Inside a round vacuum chamber of 440 mm bore, a folded sheet stands upright before the vapour inlet and forms a duct with the wall. Its front is flat, about 81 mm wide, with the outer face 26.5 mm from the wall at its middle. From there two wings run back to the wall at 45°. The sheet is screwed to the ends of two posts, 12 mm thick and 25 mm long, which stand on the wall inside the duct, 120 and 460 mm above the sheet's lower edge. Vapour should leave through about 1,100 mm² of holes in the wings, not through the duct's open top and bottom. Design the closure for these ends. It is welded to the folded sheet, which is taken out for peeling every few runs. A turntable passes close to the front, so nothing may stand out there. Two per machine, 50 a year.

The closure is a flat plate with the duct's own outline. Laser cutting from 1.5 mm 304 gives the curved edge at no extra cost, and the plate is electropolished with the baffle after welding.

Its front edge is 82 mm long and flush with the baffle's outer face, so the turntable's gap is unchanged. The sides run back at 45° along the wings and overlap them by a fraction of a millimetre, which gives the weld an edge to sit on.

The back edge is an arc of 219.5 mm radius, 0.5 mm short of the wall. The baffle can then seat on its posts without the caps touching the wall. It can't be lifted straight out, as the lower cap would strike the posts: with the turntable out and the screws undone, it is first drawn 25 mm toward the chamber's middle. Over an arc of about 119 mm the 0.5 mm gap opens some 60 mm² at each end, small beside the 1,100 mm² of holes. There are no holes or folds, so the same piece serves top and bottom.

CAD program (OpenSCAD, mm):

```openscad
// Baffle cap. Its round edge follows the chamber's wall.

$fn = 720;

SHEET = 1.5;
CHAMBER_D = 450;
CHAMBER_WALL = 5;
BORE_R = CHAMBER_D / 2 - CHAMBER_WALL;
BAFFLE_OFF = 25;
BAFFLE_HALF_W = 40;
BAFFLE_PLAY = 0.5;

near = BAFFLE_HALF_W + 1;
far = near + SHEET + BAFFLE_OFF;

module cap() {
    linear_extrude(SHEET)
        intersection() {
            polygon([[SHEET, -near], [SHEET, near], [-BAFFLE_OFF, far], [-BAFFLE_OFF, -far]]);
            translate([BORE_R - BAFFLE_OFF, 0])
                circle(BORE_R - BAFFLE_PLAY);
        }
}

cap();
```
